On its thickest cables, 12.5 to 13.9 mm, our gland uses a single rubber ring, 16.5 mm outside, 14 mm inside and 10 mm long. Something must pass the nut's thrust to it and make the set up to 12 mm, measured from the seat under the rubber.

The nut's flat nose is a ring from 14.4 to 16 mm across. It turns as it presses, with 1,200 N. All this happens in a 16.6 mm bore. Until the part is needed it is stored in a 16.3 mm bore, from which it must slide out freely. It is exposed to outdoor damp. One goes with each gland, 20,000 a year.

A plain ring 2 mm long fills the gap between the 10 mm rubber and the 12 mm set length.

Its outside is 16.2 mm, free in both the 16.3 mm storage bore and the 16.6 mm working bore. Its inside is 14.2 mm: that clears a 13.9 mm cable by 0.15 mm all round and covers nearly the whole end of the rubber.

The rim is then 1 mm wide, half the thickness. Blanking wants a rim of about one and a half thicknesses, so the ring is turned from round bar and parted off.

There is almost no overhang to bend it. The nose bears on 38 mm², so 1,200 N gives 31 MPa, and brass C360 is ample. Nickel plating protects it from the damp.

The model, in build123d:

```python
"""Pressure ring."""

from build123d import *

CABLE_BORE = 14
WASHER_D, WASHER_T = 16.2, 1
WASHER_PLAY = 0.2  # a washer's bore is this much over its rubber's
PRESSURE_L = 2 * WASHER_T
rubber_bore = CABLE_BORE
thickness = PRESSURE_L

with BuildPart() as washer:
    with BuildSketch():
        Circle(WASHER_D / 2)
        Circle((rubber_bore + WASHER_PLAY) / 2, mode=Mode.SUBTRACT)
    extrude(amount=thickness)

result = washer.part
```
